- A second layer on the sloping top of a combat robot's right prong.
- Measure down the slope from its crease with the deck, and across from the robot's centreline.
- Stretch to be doubled: at least from 75 to 180 mm down the slope, over most of its width.
- The slope: flat 2 mm structural steel. Its inner edge is straight, 138 mm from the centreline. Its outer edge is 328 mm out at the crease and comes in by 0.315 mm for each millimetre down.
- The slope's outer edge carries a corner weld all the way down, its inner edge only from 222 mm down; above that the inner edge is free. The welds must stay uncovered.
- Opponents slide up this face, so nothing may stand proud enough to stop them.
- Mass: 0.35 kg at most.
- One a year.

This is a flat doubler, and the mass limit sets how far it goes. Covering the whole slope in 2 mm steel would weigh about 0.9 kg. I cover 65 to 192 mm down, a little more than asked at each end, which comes to 0.28 kg.

The plate is 2 mm S355, like the slope beneath it, so the two weld together easily and the step an opponent meets is only 2 mm. It has no screws, whose heads would stand in the way.

Its sides run parallel to the slope's own edges, 5 mm inside them measured straight across, which is 4.8 mm square to the slanting outer edge. That keeps the outer corner weld clear and leaves a ledge on both sides for the patch's fillet weld. The inner corner weld starts 30 mm below the patch. The result is a trapezium 127 mm long, about 160 mm wide at the top and 119 mm at the bottom. A laser cuts it in one pass, without holes or folds.

CAD program (FreeCAD, mm):

```python
"""Prong patch."""

import math

import FreeCAD as App
import Part
from FreeCAD import Vector


def cos(degrees):
    return math.cos(math.radians(degrees))


def tan(degrees):
    return math.tan(math.radians(degrees))


THIN = 2
HALF_W = 330
SLOT_X = 138
ARMOUR = THIN  # walls and prongs
WALL_X = HALF_W - ARMOUR
PRONG_SLOPE = 42
FLANK_ANGLE = 23
PATCH_FROM, PATCH_TO, PATCH_INSET = 65, 192, 5  # down the slope of the right prong


def outline(*points):
    """A closed polygon, either way round."""
    corners = [Vector(x, y, 0) for x, y in points]
    return Part.Face(Part.makePolygon(corners + corners[:1]))


def flank_x(down):
    """Where the flank meets the prong top, so far down the slope."""
    return WALL_X - down * cos(PRONG_SLOPE) * tan(FLANK_ANGLE)


patch = outline(
    *[(-SLOT_X - PATCH_INSET, -down) for down in (PATCH_FROM, PATCH_TO)],
    *[(PATCH_INSET - flank_x(down), -down) for down in (PATCH_TO, PATCH_FROM)],
).extrude(Vector(0, 0, THIN))

result = patch
Part.show(result)
```
